- Purpose: carry a turret's turning head on its pan bearings, take the motor's torque and let cables through.
- Heights are from the upper bearing's top face, up positive.
- Bearings: bore 100 mm, from 0 to -48, drawn together by an M100 x 2 nut, 18 mm wide, from below.
- Lip seal: runs on 110 mm, between +23 and +35, in reach of rain and salt.
- Head table: 100 mm bore, underside at +39. It rests on the shaft at +49, with eight M8 screws on a 58 mm circle, a 6 mm dowel on 84 mm and a 36 mm cable hole.
- Motor rotor: bore 92 mm with an 8 mm keyway, from -78 to -127.
- A hub below clamps the rotor: 76 mm spigot, six M4 screws on an 84 mm circle.
- Loads: 40 N m of torque; 500 N sideways at +558.
- 40 needed yearly.

Since the seal runs where salt water can reach, the shaft must be 316 stainless: 304 pits in salt, most of all under a seal's lip, and a pitted land leaks. It is turned from solid bar, then ground on the bearing seat and seal land.

Diameters step down from the 110 mm land to 100 mm for the bearings and 92 mm for the rotor, so bearings, nut and rotor all go on from below. The land's top tapers by 1.5 mm over 4 mm, so that the lip climbs on unhurt.

The 76 mm bore leaves 8 mm of wall at the rotor, room for the M4 threads in its end. The end stops 0.2 mm short of the rotor's face, so that the hub clamps the rotor.

A 12 mm web closes the top except for the cable hole. The push puts 500 x 0.509 = 254 N m on the table joint, about 2.2 kN on the worst M8 screw. An O-ring groove above the land seals the table's bore.

The model, in FreeCAD:

```python
"""Pan shaft. z points up from the floor that the turret stands on; the upper bearing's top face, the brief's zero, is at z = 349."""

import math
import FreeCAD as App
import Part
from FreeCAD import Vector

EDGE = 0.5  # lead-in on turned and bored edges
PLAY, MILLED_PLAY = 0.025, 0.075  # off the radius of a pilot in a turned or bored seat, and in a milled one
NIP = 0.2  # a clamp meets what it holds this much before its own rim lands
GLAND_DEPTH = 1.6
GLAND_WIDTH = 2.8
LAND_LEAD = (1.5, 4)  # the taper that a lip seal climbs onto its land: height and length
FIT = 0.01  # bearing journals are ground this much over their size, the middle of k5
LOWER_RING_TOP = 380
V_RING = (140, 6.5, 8)  # V-140L: seat, section, fitted height
TABLE_UNDER = LOWER_RING_TOP + V_RING[2]
PAN_BEARING = (100, 150, 24)  # 7020
PAN_SEAL = (110, 130, 12)
PAN_MOTOR = (92, 160, 45, 126, 8)  # bore, outside, stack, air gap circle, end winding
PAN_NUT = (100, 130, 18, 2)  # KM20: thread, outside, width, pitch
PAN_BEARING_TOP = 349
PAN_BEARING_FOOT = PAN_BEARING_TOP - 2 * PAN_BEARING[2]
PAN_STATOR_TOP = 269
PAN_SHAFT_TOP, PAN_SHAFT_WEB, PAN_ROTOR_FOOT, PAN_SHAFT_BORE, PAN_CABLE_BORE, PAN_ROTOR_KEY_Z = 398, 12, 222, 76, 36, 252
PAN_SHAFT_FOOT = PAN_ROTOR_FOOT + NIP
BIG_KEY = (8, 7, 20, 4)
UP, DOWN = Vector(0, 0, 1), Vector(0, 0, -1)
PITCH = {3: 0.5, 4: 0.7, 5: 0.8, 6: 1, 8: 1.25, 10: 1, 12: 1.75, 14: 1, 20: 1.5}
DRILL_POINT = 140


def ring(count, d, z=0, start=0):
    """Places on a bolt circle."""
    angles = [math.radians(start + 360 * k / count) for k in range(count)]
    return [Vector(d / 2 * math.cos(a), d / 2 * math.sin(a), z) for a in angles]


def drilled(kind, d, depth):
    """Diameter and full-diameter depth of the drill that makes a hole."""
    if kind == "tap":
        return round((d - PITCH[d]) * 10 + 0.01) / 10, depth + 2 * PITCH[d]
    return round(d - 0.2, 1), depth + 1


def make_holes(places, kind, d, depth, way=DOWN, through=False):
    """Solids to cut for a set of holes that run from their places along way."""
    holes = []
    for place in places:
        hole = Part.makeCylinder(d / 2, depth, place, way)
        if not through:
            drill_d, drill_depth = drilled(kind, d, depth)
            point = drill_d / 2 / math.tan(math.radians(DRILL_POINT / 2))
            drill = Part.makeCylinder(drill_d / 2, drill_depth, place, way)
            tip = Part.makeCone(drill_d / 2, 0, point, place + way * drill_depth, way)
            hole = hole.multiFuse([drill, tip]).removeSplitter()
        holes.append(hole)
    return holes


def section(*corners):
    """Half section of a round piece through corners (r, z) or (r, z, chamfer)."""
    points = []
    for i, corner in enumerate(corners):
        here = Vector(corner[0], 0, corner[1])
        if len(corner) == 2:
            points.append(here)
            continue
        for other in (corners[i - 1], corners[(i + 1) % len(corners)]):
            along = Vector(other[0], 0, other[1]) - here
            along.normalize()
            points.append(here + along * corner[2])
    return Part.Face(Part.makePolygon(points + points[:1]))


HUB_SPOTS = ring(6, 84, PAN_SHAFT_FOOT)
SHAFT_GLAND = TABLE_UNDER + 5
TABLE_SPOTS, TABLE_PIN_SPOT = ring(8, 58, PAN_SHAFT_TOP, 22.5), ring(1, 84, PAN_SHAFT_TOP, 90)
PAN_THREAD = (PAN_BEARING_FOOT - 3, PAN_BEARING_FOOT - PAN_NUT[2] - 1)
PAN_RELIEF = (PAN_NUT[0] / 2 - 1.5, PAN_THREAD[0], PAN_BEARING_FOOT + 1)


def make_keyway(key, shaft_d, z):
    """Solid to cut for a keyway along the shaft, on its +x side."""
    floor, r, half = shaft_d / 2 - key[3], key[0] / 2, (key[2] - key[0]) / 2
    a, b = Vector(floor, -r, z - half), Vector(floor, -r, z + half)
    c, d = Vector(floor, r, z + half), Vector(floor, r, z - half)
    plan = Part.Wire([
        Part.LineSegment(a, b).toShape(),
        Part.Arc(b, Vector(floor, 0, z + half + r), c).toShape(),
        Part.LineSegment(c, d).toShape(),
        Part.Arc(d, Vector(floor, 0, z - half - r), a).toShape(),
    ])
    return Part.Face(plan).extrude(Vector(key[1], 0, 0))


PAN_LAND = (PAN_SEAL[0], PAN_BEARING_TOP, TABLE_UNDER - EDGE)


def pan_shaft_section():
    seat, collar, rotor, web = PAN_BEARING[0] / 2, PAN_SEAL[0] / 2, PAN_MOTOR[0] / 2 - PLAY, PAN_SHAFT_TOP - PAN_SHAFT_WEB
    pilot, journal = seat - MILLED_PLAY, (PAN_BEARING[0] + FIT) / 2
    gland, gland_low, gland_high = seat - GLAND_DEPTH, SHAFT_GLAND - GLAND_WIDTH / 2, SHAFT_GLAND + GLAND_WIDTH / 2
    relief, relief_low, relief_high = PAN_RELIEF
    return section(
        (PAN_CABLE_BORE / 2, PAN_SHAFT_TOP, EDGE), (pilot, PAN_SHAFT_TOP, 2 * EDGE),
        # O-ring groove in the pilot
        (pilot, gland_high), (gland, gland_high), (gland, gland_low), (pilot, gland_low),
        (pilot, PAN_LAND[2]), (collar - LAND_LEAD[0], PAN_LAND[2]),
        (collar, PAN_LAND[2] - LAND_LEAD[1]), (collar, PAN_BEARING_TOP, EDGE),
        # the bearings' ground seat, then the run-out groove behind the thread
        (journal, PAN_BEARING_TOP), (journal, relief_high), (relief, relief_high), (relief, relief_low),
        (seat, relief_low), (seat, PAN_THREAD[1] + 1.5), (seat - 1.5, PAN_THREAD[1]),
        (seat - 1.5, PAN_STATOR_TOP + 2), (rotor, PAN_STATOR_TOP + 2), (rotor, PAN_SHAFT_FOOT, EDGE), (PAN_SHAFT_BORE / 2, PAN_SHAFT_FOOT, EDGE),
        (PAN_SHAFT_BORE / 2, web), (PAN_CABLE_BORE / 2, web))


shaft = pan_shaft_section().revolve(Vector(0, 0, 0), UP, 360)
shaft = shaft.cut(make_keyway(BIG_KEY, PAN_MOTOR[0], PAN_ROTOR_KEY_Z))
shaft = shaft.cut(
    make_holes(TABLE_SPOTS, "tap", 8, PAN_SHAFT_WEB, through=True)
    + make_holes(TABLE_PIN_SPOT, "ream", 6, 7)
    + make_holes(HUB_SPOTS, "tap", 4, 9.2, way=UP))

result = shaft.removeSplitter()
Part.show(result)
```
